A seven-tooth plate drives a rubber track of 60 mm pitch. On each face of the plate we need a drum that supports the track and clamps the plate. Measure from the plate's face.

- Track: 10 mm thick, its pitch line in the middle. Guide lugs 16 mm high run from 5.6 to 17.7 mm out.
- Shaft: 30 mm, with an 8 mm key that stands 3 mm proud. On the inboard side its collar stops the drum at 28 mm; on the outboard side an end washer, 44 mm across, presses at 28 mm, with its screw head ending at 42 mm.
- Inboard, a fixed bearing housing of 76 mm diameter ends 34.6 mm from the plate, and bolt heads stand at 64.6 mm.

The track presses with up to 1.8 kN, shared by two drums. Sand and mud get in, and the bearing's seal behind needs shelter. Four a vehicle, 480 a year; one design for both sides would help.

Seven pitches of 60 mm put the pitch line at a radius of 66.8 mm. Half the track's thickness less is 61.8, so the rim is 124 mm across.

Next to the plate the guide lugs need room: the hub is only 70 mm there for 19 mm, which leaves 11 mm under the lugs. The flank then slopes out to the rim, so that dirt is pushed out. The rim runs from 24 to 45 mm.

The bore is 28 mm long, to fit between plate and collar or washer. Beyond it an 82 mm recess, 17 mm deep, makes one part serve both sides. Inboard it reaches 10 mm over the bearing housing with 3 mm of gap, and shields the seal from sand. Outboard it hides the end screw.

The load is light, so I turn it from 6061-T6 bar in two chuckings and broach the keyway, 3.3 mm deep to clear the key's top.

CAD program (OpenSCAD, mm):

```openscad
// Sprocket drum.

$fn = 180;

DRUM_D = 124;
DRUM_L = 45;
DRUM_HUB = 70;
DRUM_RECESS = [82, 17];
SHAFT_D = 30;
KEY = [8, 7];
eps = 0.01;

HUB_KEYWAY = [KEY[0] + 0.05, SHAFT_D / 2 + 3.3];  // width, and depth from the axis
DRUM_BACK = [[DRUM_HUB / 2 - 1, 0], [DRUM_HUB / 2, 1], [DRUM_HUB / 2, 19], [DRUM_D / 2, 24]];  // the tapered flank sheds dirt
DRUM_RIM = [[DRUM_D / 2, DRUM_L - 1.5], [DRUM_D / 2 - 1.5, DRUM_L]];
DRUM_BORE = [
    [DRUM_RECESS[0] / 2 + 1, DRUM_L],
    [DRUM_RECESS[0] / 2, DRUM_L - 1],
    [DRUM_RECESS[0] / 2, DRUM_L - DRUM_RECESS[1]],
    [SHAFT_D / 2 + 0.5, DRUM_L - DRUM_RECESS[1]],
    [SHAFT_D / 2, DRUM_L - DRUM_RECESS[1] - 0.5],
    [SHAFT_D / 2, 0]
];

module keyway(key_width, depth) {
    translate([0, -key_width / 2, -eps])
        cube([depth, key_width, DRUM_L + 2 * eps]);
}

difference() {
    rotate_extrude()
        polygon(concat(DRUM_BACK, DRUM_RIM, DRUM_BORE));
    keyway(HUB_KEYWAY[0], HUB_KEYWAY[1]);
}
```
